- Rear housing of a peristaltic pump head that opens upward. 3,000 a year.
- Datum, mm: shaft axis (x, y); z forward from the drive's face.
- Drive: M4 screws at (±31.75, −12.7); pegs Ø4 × 2 at (±18.5, 0).
- Rotor: bearing 12 × 21 × 5 at z 11 to 16, its outer ring free to slide; disc Ø38 from z 16.45.
- Front housing: rim at z 43, bosses Ø6.4 at (±19, −22), 3 mm tapping screws from behind.
- Removable track block: rear face z 19.3; ribs with outer faces at x ±8.8 reach back to z 15.1; lower side walls have inner faces at x ±43.
- Steel pins Ø6 at (±27, 29.5) hold the block: up to 100 N upward on one, 4 in front of z 19.
- Tube clamps slide on lugs 2 thick, x 36.8 to 38.8, y −19.5 to −1.6, reaching back to z 17.3.
- Leaks must drain; wiped with ethanol.

Pressed-in pins keep this housing under stress while it is wiped with ethanol, which can crack many clear or cheap plastics. PPSU stands both and can be moulded with all these seats in one piece.

It is a shell 19 deep with 2.5 walls, open toward the drive, with ribs and bosses hidden behind. The pins sit in holes reamed to 5.97 and 13 deep, so 100 N acting 4 in front of the face has a long grip to hold it.

The bearing seat is 21.01, an easy slide. The disc sinks into a recess 39.5 across.

Two hollow pillars reach forward to the front housing and centre its bosses; the screws pass up inside them. A groove 18 wide takes the block's ribs with 0.2 of play a side, and two short horns do the same for its lower walls.

Slots guide the clamps' lugs. Two weep holes in the bottom edge let leaks out.

The part in FreeCAD (millimetres):

```python
"""Head base."""

import FreeCAD as App
import Part
from FreeCAD import Vector
from math import radians, tan


def pair(x, y):
    return [(x, y), (-x, y)]


DRAFT = 1
FINE_DRAFT = 0.6
HEAD_WALL, PLAY = 2.5, 0.3
MOUNT, PIPS, PIP = pair(31.75, -12.7), pair(18.5, 0), (4, 2)
HALF, BOTTOM, CROWN, BASE_R, CORNER_R = 45.5, -32, 71, 39, 18
BASE_D = 19
SUPPORT_D = 43
FRONT_D = 58
TROUGH_X = 36.5
TIE_SCREWS = pair(19, -22)
GUIDE_X = 8
GUIDE_Y = 28
GUIDE_DEPTH = 4
GUIDE_PLAY = 0.2
RIB = 1.6
HORN = (15, 4.5)
DISC_D = 38
DISC_T = 3
HUB_Z = BASE_D - DISC_T, SUPPORT_D + DISC_T  # the discs are sunk in the housings, so the rollers span the chamber
SEAT_LEAD = 0.3
MAIN_BEARING = (12, 21, 5)
SEAT_D = MAIN_BEARING[1] + 0.01
PIVOT = Vector(27, 36, 0)
CATCH_HOLE = 5.97
CATCH_GRIP = 13
CATCH_R = 6.5
CATCH = PIVOT - Vector(0, CATCH_R, 0)
CLAMP_WALL = 2


def slab(corners, z0, z1, taper=0, inset=0):
    """The outline extruded from z0 to z1, narrowing on the way by the taper."""
    start = outline(corners, z0, inset)
    if not taper:
        return Part.Face(start).extrude(Vector(0, 0, z1 - z0))
    end = outline(corners, z1, inset + abs(z1 - z0) * tan(radians(taper)))
    return Part.makeLoft([start, end], True, True)


def posts(d, z0, z1, at=((0, 0),), taper=0):
    height = abs(z1 - z0)
    along = Vector(0, 0, 1 if z1 > z0 else -1)
    if taper:
        end_r = d / 2 - height * tan(radians(taper))
        return [Part.makeCone(d / 2, end_r, height, Vector(x, y, z0), along) for x, y in at]
    return [Part.makeCylinder(d / 2, height, Vector(x, y, z0), along) for x, y in at]


def span(x0, x1, y0, y1):
    return [(x0, y0), (x1, y0), (x1, y1), (x0, y1)]


def both(shape):
    """The shape and its mirror image on the other side."""
    return [shape, shape.mirror(Vector(0, 0, 0), Vector(1, 0, 0))]


def outline(corners, z, inset=0):
    """A convex wire at z, anticlockwise, of corners (x, y) or (x, y, radius), its sides moved in by the inset."""
    points = [Vector(c[0], c[1], z) for c in corners]
    turns = []
    for i, corner in enumerate(corners):
        u = (points[i] - points[i - 1]).normalize()
        v = (points[(i + 1) % len(points)] - points[i]).normalize()
        inward = (v - u) * (1 / u.cross(v).z)
        radius = corner[2] - inset if len(corner) == 3 else 0
        centre = points[i] + inward * (inset + radius)
        if radius:
            turns.append((
                centre + Vector(u.y, -u.x, 0) * radius,
                centre - inward * (radius / inward.Length),
                centre + Vector(v.y, -v.x, 0) * radius,
            ))
        else:
            turns.append((centre,))
    edges = []
    for turn, following in zip(turns, turns[1:] + turns[:1]):
        if len(turn) == 3:
            edges.append(Part.Arc(*turn).toShape())
        edges.append(Part.LineSegment(turn[-1], following[0]).toShape())
    return Part.Wire(edges)


def head_outline():
    return [
        (HALF, BOTTOM, CORNER_R + 1),
        (HALF, CROWN, BASE_R),
        (-HALF, CROWN, BASE_R),
        (-HALF, BOTTOM, CORNER_R + 1),
    ]


def pin_seats(d, at, mouth, floor):
    """A reamed hole on each side, with the drill's point."""
    along = Vector(0, 0, 1 if floor > mouth else -1)
    seats = []
    for x, y in pair(at.x, at.y):
        hole = Part.makeCylinder(d / 2, abs(floor - mouth), Vector(x, y, mouth), along)
        point = Part.makeCone(d / 2, 0, 0.3 * d, Vector(x, y, floor), along)
        seats.append(hole.fuse(point))
    return seats


def bearing_seat(mouth, floor):
    lead = SEAT_LEAD if floor > mouth else -SEAT_LEAD
    return posts(SEAT_D, mouth, floor) + posts(SEAT_D + 2 * SEAT_LEAD, mouth, mouth + 2 * lead, taper=45)


inner, seat = BASE_D - HEAD_WALL, HUB_Z[0] - MAIN_BEARING[2]
guide, horn = GUIDE_X + RIB / 2 + GUIDE_PLAY, HALF - HEAD_WALL - GUIDE_PLAY

room = slab(head_outline(), 0, inner, DRAFT, inset=HEAD_WALL)
# Bosses and ribs behind the wall
room = room.cut(slab(span(-guide - 2, guide + 2, GUIDE_Y - 2, CROWN), inner, inner - GUIDE_DEPTH, DRAFT))
room = room.cut(posts(DISC_D + 6, inner, inner - DISC_T, taper=DRAFT) + posts(26, inner, seat - 2, taper=DRAFT))
room = room.cut(
    posts(9.4, inner, 0, MOUNT, DRAFT)
    + posts(8.4, inner, 0, PIPS, DRAFT)
    + posts(11.5, inner, 2, pair(CATCH.x, CATCH.y), DRAFT)
)
for y in (CATCH.y, 46):
    room = room.cut(slab(span(-HALF, HALF, y - RIB / 2 - 0.1, y + RIB / 2 + 0.1), inner, 4, FINE_DRAFT))
room = room.cut(both(slab(span(CATCH.x + 1.5, CATCH.x + 3.5, MOUNT[0][1], CROWN), inner, 1, FINE_DRAFT)))
for y0, y1 in ((BOTTOM, -12), (12, CATCH.y)):
    room = room.cut(slab(span(-RIB / 2, RIB / 2, y0, y1), inner, seat - 1, DRAFT))

horns = [
    (horn - HEAD_WALL, 1),
    (horn, 1),
    (horn, HORN[0] - 3),
    (horn - 1.3, HORN[0]),
    (horn - HEAD_WALL, HORN[0]),
]

p = slab(head_outline(), 0, BASE_D, DRAFT)
p = p.makeFillet(0.8, [e for e in p.Edges if e.CenterOfMass.z > BASE_D - 0.01])
p = p.cut(room)
# A groove guides the compression block's top, and two horns its lower corners
p = p.cut(slab(span(-guide, guide, GUIDE_Y, CROWN + 1), BASE_D, BASE_D - GUIDE_DEPTH, FINE_DRAFT))
p = p.fuse(both(slab(horns, BASE_D, BASE_D + HORN[1], DRAFT)))
# Hollow pillars that carry and centre the support block
p = p.fuse(posts(11, BASE_D, SUPPORT_D + 1.5, TIE_SCREWS, FINE_DRAFT)).removeSplitter()
p = p.cut(
    posts(7, inner, SUPPORT_D - 2, TIE_SCREWS, FINE_DRAFT)
    + posts(3.4, inner, FRONT_D, TIE_SCREWS)
    + posts(6.6, SUPPORT_D, FRONT_D, TIE_SCREWS)
)
p = p.cut(posts(DISC_D + 1.5, BASE_D, HUB_Z[0], taper=DRAFT) + bearing_seat(HUB_Z[0], seat) + posts(18.5, 0, seat))
p = p.cut(posts(4.9, 0, BASE_D, MOUNT, FINE_DRAFT) + posts(PIP[0] + 0.1, 0, inner - DISC_T, PIPS, FINE_DRAFT))
p = p.cut(pin_seats(CATCH_HOLE, CATCH, BASE_D, BASE_D - CATCH_GRIP))
p = p.cut(both(slab(span(TROUGH_X, TROUGH_X + CLAMP_WALL + 2 * PLAY, -20, -1), inner, BASE_D)))  # clamp guides
p = p.cut(both(slab(span(8, 12, BOTTOM - 4, BOTTOM + 4), 0, 2)))  # weep holes

result = p.removeSplitter()
Part.show(result)
```
